A strapping tool's front cover guides its press ram and holds one end of the cam shaft. In mm: y inward from the outer face, x along the strap, z above the load; pairs are x/z.
- Wall behind, at y 34: M6 screws 7.5/30, 7.5/61, 72.5/84; M8 73.5/28.5; 8 mm dowels 7.5/45.5, 73.5/62.
- Ram: x 15.05–65.95, y 8.05–33.95, sliding vertically.
- Cam shaft: 16 mm at 41.4/91.9, 13 kN up; M4 clamp screw 13 below it.
- Pivot shaft: 11 mm at 88/60, 10.5 kN; a rocking arm fills y 0–11.3 around it, hub radius 12.5; behind that its bridge stands at x 98.5, and stops on the cover when the arm has lifted 12 degrees.
- Sealing lever stops: 75.4/97.6, sloping 1 degree; 10.9/69, sloping 19 degrees.
- Spring: 7 mm, along x, from x 81, y 21, z 83; 153 N.
- Guide finger: M4 at 71/35.5, bush seat y 13.2.
- Cutter leaves forward at x 61–65.8, below z 34.
- Strap enters below z 22.
- Damp; 2,000 a year.

The cover is an 8 mm plate with two posts that reach back to the wall. The gap between the posts, x 15 to 66, is the ram's slideway, so one piece both guards and guides. It is forged in 42CrMo4, hardened to 34 HRC, then milled and chromed: quenching after milling would warp the slideway, where the ram has only 0.05 mm of play a side.

The cam shaft presses its bore with 13,000 / (16 x 8) = 102 MPa. If cam and pivot load act together, the dowel nearer the pivot takes most of them: 23,500 x 55 / 66 / 50 = about 390 MPa in shear, which a hardened pin can take.

The post tops are cut to the slopes at which the lever meets them, so the stops touch flat. The right post grows into a lug around the pivot and a pad with an 8.5 mm pocket for the spring. A window below z 41 lets cutter and guide finger out from the front. The lower front edge has a 3 mm bevel that leads the strap in.

CAD program (OpenSCAD, mm):

```openscad
// Cover.

$fn = 96;
eps = 0.01;

END_PLAY = 0.2;
PIN_FIT = 0.02;
MID = 21;
BODY_L = 82;
BODY_TOP = 108;
BODY_R = 24;
COVER_Z = 22;
COVER_EDGE = 1.5;
LEAD_IN = 3;
LEAD_IN_X = 22;
COVER_T = 8;
WALL_Y = 34;
WAY = [15, 66];
LUG_X = 97;
LUG_H = 22;
LUG_R = 3;
SHELF_X = 79;
SHELF_R = 8;
PAD_X = 84;
PAD_W = 14;
PAD_TOP = 95.5;
PAD_R = 6;
SEAT_DEPTH = 3;
WINDOW_X = 60.7;
WINDOW_Z = 41;
WINDOW_R = 3.5;
COVER_SCREWS = [[[7.5, 30], 6], [[7.5, 61], 6], [[72.5, 84], 6], [[73.5, 28.5], 8]];
COVER_DOWELS = [[7.5, 45.5], [73.5, 62]];
COVER_DOWEL_D = 8;
COVER_FIX_L = 18;
COVER_TAP = 13;
CAM = [41, 92];
SWING = 160;
REST = 1;
SHAFT_D = 16;
ECCENTRIC = 0.4;
NECK_X = 34.5;
NECK_LOW = 5;
STOP_X = 21;
STOP_TOP = 31.5;
PLATE_SET = -10;
SLOT_R = 13;
PIVOT = [88, 60];
PIVOT_D = 11;
CHEEK_Y = 11.3;
SPRING_Z = 83;
SPRING_BORE = 8.5;
WHEEL_Y = 13.2;
GUIDE_PIVOT = [71, 35.5];
GUIDE_THREAD = 8;
PITCH = [[4, 0.7], [5, 0.8], [6, 1], [8, 1.25], [10, 1.5]];  // ISO metric coarse
CORE = [[4, 3.3], [5, 4.2], [6, 5], [8, 6.8], [10, 8.5]];

// A point given about origin, turned anticlockwise.
function turned(point, angle, origin = [0, 0]) =
    let (c = cos(angle), s = sin(angle))
    [origin[0] + point[0] * c - point[1] * s, origin[1] + point[0] * s + point[1] * c];

JOURNAL = turned([ECCENTRIC, 0], PLATE_SET, CAM);
DEPTH_SCREW = [JOURNAL[0], JOURNAL[1] - SLOT_R];

// The arc that rounds corner p between its neighbours a and b.
function rounded(a, p, b, r) =
    let (
        u = (a - p) / norm(a - p),
        v = (b - p) / norm(b - p),
        half = acos(u * v) / 2,
        centre = p + (u + v) / norm(u + v) * r / sin(half),
        start = p + u * r / tan(half) - centre,
        turn = (cross(u, v) < 0 ? 1 : -1) * (180 - 2 * half),
        steps = ceil($fn * abs(turn) / 360)
    )
    [for (i = [0:steps]) turned(start, turn * i / steps, centre)];

// A face through corners [u, v] or [u, v, fillet radius].
module outline(corners) {
    n = len(corners);
    flat = [for (c = corners) [c[0], c[1]]];
    polygon([for (k = [0:n - 1])
        each (len(corners[k]) == 3
            ? rounded(flat[(k + n - 1) % n], flat[k], flat[(k + 1) % n], corners[k][2])
            : [flat[k]])]);
}

// Direction of the tangent from circle a to circle b.
function way(a, b) =
    atan2(b[1] - a[1], b[0] - a[0]) + asin((a[2] - b[2]) / norm([b[0] - a[0], b[1] - a[1]]));

// Points of arcs and their tangents, anticlockwise round circles [u, v, radius]; a negative radius is hollow.
// The whole line is moved inwards by inset.
function belt(circles, inset = 0) =
    let (n = len(circles))
    [for (k = [0:n - 1])
        let (
            c = circles[k],
            w = way(circles[(k + n - 1) % n], c),
            turn = (way(c, circles[(k + 1) % n]) - w + 540) % 360 - 180,
            steps = ceil($fn * abs(turn) / 360)
        )
        each (c[2] == 0
            ? [turned([0, inset / cos(turn / 2)], w + turn / 2, c)]
            : [for (i = [0:steps]) turned([0, inset - c[2]], w + turn * i / steps, c)])];

// Extrudes a side view (x, z).
module extrude_y(y0, y1)
    translate([0, y1, 0]) rotate([90, 0, 0]) linear_extrude(y1 - y0) children();

// Extrudes an end view (y, z).
module extrude_x(x0, x1)
    translate([x0, 0, 0]) rotate([90, 0, 90]) linear_extrude(x1 - x0) children();

// A place in the side view.
module at(point, y)
    translate([point[0], y, point[1]]) children();

FRONT = [90, 0, 0];
BACK = [-90, 0, 0];
RIGHT = [0, 90, 0];

// A hole down from the face at z = 0.
module hole(d, depth)
    translate([0, 0, -depth]) cylinder(d = d, h = depth + eps);

// A blind thread, drilled three pitches deeper.
module tapped(d, depth) {
    hole(d, depth);
    hole(lookup(d, CORE), depth + 3 * lookup(d, PITCH));
}

LUG_LOW = PIVOT[1] - LUG_H / 2;
LUG_TOP = PIVOT[1] + LUG_H / 2;
LUG = [[BODY_L, LUG_LOW, 5], [LUG_X, LUG_LOW, 2], [LUG_X, LUG_TOP, LUG_R]];

corner = BODY_TOP - BODY_R;
COVER_OUTLINE = [
    [3, COVER_Z + 3, 3], [WINDOW_X, COVER_Z, 0], [WINDOW_X + WINDOW_R, WINDOW_Z - WINDOW_R, -WINDOW_R],
    [78, WINDOW_Z, 0], [79, 45, 2], [PIVOT[0], PIVOT[1], -13.3],
    [BODY_L - BODY_R, corner, BODY_R], [BODY_R, corner, BODY_R]
];

// The place at x on a post's top that a point of the sealing lever meets squarely at this angle.
function stop_face(x, point, angle) =
    let (p = turned(point, angle, CAM))
    [x, p[1] + (x - p[0]) * tan(angle)];

module pad_outline() {
    y0 = MID - PAD_W / 2;
    y1 = MID + PAD_W / 2;
    outline([[y0, LUG_TOP - 1], [y1, LUG_TOP - 1], [y1, PAD_TOP, PAD_R], [y0, PAD_TOP, PAD_R]]);
}

// seat of the rocker spring
module pad()
    intersection() {
        extrude_y(0, WALL_Y)
            outline([[WAY[1], LUG_LOW], LUG[1], LUG[2], [PAD_X, LUG_TOP, 5], [PAD_X, PAD_TOP], [WAY[1], PAD_TOP]]);
        extrude_x(SHELF_X - 1, PAD_X + 7) pad_outline();
    }

// The cover's outline from the front to y = depth, its front edge rounded.
module plate(depth) {
    steps = ceil($fn / 4);
    layers = [
        for (i = [0:steps]) let (a = 90 * i / steps)
            [COVER_EDGE * (1 - cos(a)), COVER_EDGE * (1 - sin(a))],
        [depth, 0]
    ];
    n = len(belt(COVER_OUTLINE));
    last = len(layers) - 1;
    polyhedron(
        points = [for (l = layers) for (p = belt(COVER_OUTLINE, l[1])) [p[0], l[0], p[1]]],
        faces = [
            [for (i = [n - 1:-1:0]) i],
            for (j = [0:last - 1]) for (i = [0:n - 1]) let (k = (i + 1) % n)
                each [
                    [j * n + i, j * n + k, (j + 1) * n + k],
                    [j * n + i, (j + 1) * n + k, (j + 1) * n + i]
                ],
            [for (i = [0:n - 1]) last * n + i]
        ]
    );
}

module wall()
    outline([
        [WAY[1], COVER_Z], [BODY_L, COVER_Z], each LUG, [SHELF_X, LUG_TOP, SHELF_R],
        for (x = [SHELF_X, WAY[1]]) stop_face(x, [NECK_X, NECK_LOW], REST)
    ]);

difference() {
    union() {
        plate(COVER_T);
        intersection() {
            plate(WALL_Y);
            extrude_y(COVER_T - eps, WALL_Y + 1)
                polygon([
                    [-1, COVER_Z - 1], [WAY[0], COVER_Z - 1],
                    for (x = [WAY[0], -1]) stop_face(x, [STOP_X, STOP_TOP], REST + SWING)
                ]);
        }
        extrude_y(CHEEK_Y + END_PLAY, WALL_Y) wall();
        intersection() {
            plate(CHEEK_Y + END_PLAY + eps);
            extrude_y(COVER_T - eps, WALL_Y) wall();
        }
        pad();
    }

    // room for the guide finger and the link that pulls it open
    translate([WAY[1] - eps, COVER_T, 0])
        cube([BODY_L - WAY[1] + 2 * eps, WHEEL_Y - COVER_T, WINDOW_Z]);

    // lead-in
    extrude_x(LEAD_IN_X, WINDOW_X + eps)
        polygon([[-eps, COVER_Z - eps], [LEAD_IN + eps, COVER_Z - eps], [-eps, COVER_Z + LEAD_IN + eps]]);
    at([LEAD_IN_X, COVER_Z], -eps) rotate(BACK)
        cylinder(h = LEAD_IN + eps, r1 = LEAD_IN + eps, r2 = 0);

    at(JOURNAL, 0) rotate(FRONT) hole(SHAFT_D, COVER_T + eps);
    at(DEPTH_SCREW, 0) rotate(FRONT) hole(4, COVER_T + eps);
    at(PIVOT, 0) rotate(FRONT) hole(PIVOT_D, WALL_Y + eps);
    translate([PAD_X, MID, SPRING_Z]) rotate(RIGHT) hole(SPRING_BORE, SEAT_DEPTH);
    at(GUIDE_PIVOT, WHEEL_Y) rotate(FRONT) tapped(4, GUIDE_THREAD);
    for (screw = COVER_SCREWS)
        at(screw[0], WALL_Y) rotate(BACK) tapped(screw[1], COVER_TAP);
    for (place = COVER_DOWELS)
        at(place, WALL_Y) rotate(BACK) hole(COVER_DOWEL_D - PIN_FIT, COVER_FIX_L / 2 + 2);
}
```
